A spraying drone stands on two bent tubes, and each needs two soft feet to spare the tube and grip the ground.

- Tube: 28 mm outside, anodised aluminium. A straight skid turns up into each leg with a bend of 60 mm radius.
- The foot's middle sits on that bend, 24 degrees up from the straight, and must stay there without sliding.
- The straight skid must not touch flat ground.
- It is fitted from the tube's open end, before anything else is on the leg.
- A full machine weighs 92 kg, about 225 N a foot, with harder knocks on landing.
- Mud, sun, farm chemicals. 1,200 a year.

A rubber ring that grips by its own stretch needs no screw or glue, and can follow the bend. The bore is 26.8 mm on a 28 mm tube, so the rubber is stretched by about 4.5%. It is 26 mm long, short enough to be pushed round a 60 mm bend, and its bore is chamfered by 1 mm at both ends to start it on the tube.

The outside is 44 mm, which puts about 8 mm of rubber round the tube. The straight skid hangs lower than the foot's middle because of the bend, and this thickness still keeps it about 2.5 mm off flat ground. The outside is crowned and tapers at the ends, since the foot stands tilted by 24 degrees and would otherwise land on a sharp rim.

EPDM bears sun and weather. The foot is pressed in a two-part mould that opens at the crown, the widest place.

CAD program (build123d, mm):

```python
"""Foot."""

from build123d import *

FOOT_D = 44
FOOT_BORE = 26.8
FOOT_L = 26


def outline(points, plane=Plane.XY, radius=0.0, inset=0.0):
    """A closed outline, drawn in by inset and with its corners rounded."""
    points = [tuple(p)[:2] for p in points]
    if sum(a[0] * b[1] - a[1] * b[0] for a, b in zip(points, points[1:] + points[:1])) < 0:
        points.reverse()
    with BuildSketch(plane) as sketch:
        Polygon(*points, align=None)
        if inset:
            offset(amount=-inset, kind=Kind.INTERSECTION)
        if radius:
            fillet(sketch.vertices(), radius)
    return sketch.sketch


def turned(profile, mode=Mode.ADD):
    """Revolves (radius, z) points about z."""
    revolve(outline(profile, Plane.XZ), Axis.Z, mode=mode)


r, bore, half = FOOT_D / 2, FOOT_BORE / 2, FOOT_L / 2
with BuildPart() as part:
    turned([(bore + 1, -half), (r - 4, -half), (r - 0.6, 6 - half), (r, 0), (r - 0.6, half - 6), (r - 4, half), (bore + 1, half), (bore, half - 1), (bore, 1 - half)])

result = part.part
```
